- Carries camera and gyro on the roll axis of a stabilised head, so that both move as one. Camera and lens come out backward with it.
- Datum: the roll axis and the rear face of the roll barrel, a ring of 80 mm bore and 90 mm outside.
- The barrel has four M3 threads on an 85 mm circle, at 20, 160, 200 and 340 degrees from horizontal.
- Camera: a 64 x 64 mm box behind the part. A 62 mm throat, 15 mm long, points forward through it. Four M3 threads form a 52 mm square.
- Gyro: 56 x 40 mm, 280 g, two M4 threads 36 mm apart. It sits beside the camera.
- A brass counterweight of 52 x 34 mm, about 300 g, has the same threads.
- Everything turns 90 degrees each way, within a radius of 100 mm.
- Load: 3.5 kg of payload at 20 m/s². Two a year.

Gyro and camera must not move against each other, so they share one flat, stiff piece: 5 mm 6061-T6, laser cut, with the screw holes drilled afterwards.

The middle is a disc of 96 mm that covers the barrel's end. A 63 mm hole lets the camera's throat through with 0.5 mm all round. Between that hole and the camera's screw holes 3.6 mm of metal remains, and outside the barrel's screw holes 3.8 mm.

A strip 56 mm wide and 148 mm long crosses the disc and forms two ears. The gyro's screws are 56 mm above the axis, which leaves 4 mm between its case and the camera. The counterweight goes 56 mm below, and at nearly the same mass it cancels the gyro about the roll axis.

The ears' corners stay inside a radius of 80 mm as they turn. The payload pulls with 3.5 x 20 = 70 N in a stop, little for four M3 screws.

The part in CadQuery (millimetres):

```python
"""Camera plate. The roll axis is z, pointing forward, and y is up. The camera lies against z = 0, the barrel's rear face against z = 5."""

from math import cos, radians, sin
import cadquery as cq

BARREL_PCD = 85
BARREL_SCREW_ANGLES = (20, 160, 200, 340)
PLATE_T, PLATE_R, PLATE_EARS, CAMERA_SCREW = 5, 48, (56, 148), 26
GYRO_Y, GYRO_SCREW_X = 56, 18
CAMERA_THROAT = (62, 15)
CLEAR = {3: 3.4, 4: 4.5, 5: 5.5, 6: 6.6, 8: 9, 10: 11, 12: 13.5, 16: 17.5}


def square_of(x, y):
    return [(s * x, t * y) for s in (-1, 1) for t in (-1, 1)]


BARREL_SCREWS = [(BARREL_PCD / 2 * cos(radians(a)), BARREL_PCD / 2 * sin(radians(a))) for a in BARREL_SCREW_ANGLES]

ears = cq.Workplane("XY").rect(*PLATE_EARS).extrude(PLATE_T).edges("|Z").fillet(6)

result = (
    cq.Workplane("XY")
    .circle(PLATE_R)
    .extrude(PLATE_T)
    .union(ears)
    .faces(">Z")
    .workplane(origin=(0, 0, PLATE_T))
    .hole(CAMERA_THROAT[0] + 1)
    .pushPoints(BARREL_SCREWS + square_of(CAMERA_SCREW, CAMERA_SCREW))
    .hole(CLEAR[3])
    .pushPoints(square_of(GYRO_SCREW_X, GYRO_Y))
    .hole(CLEAR[4])
)
```
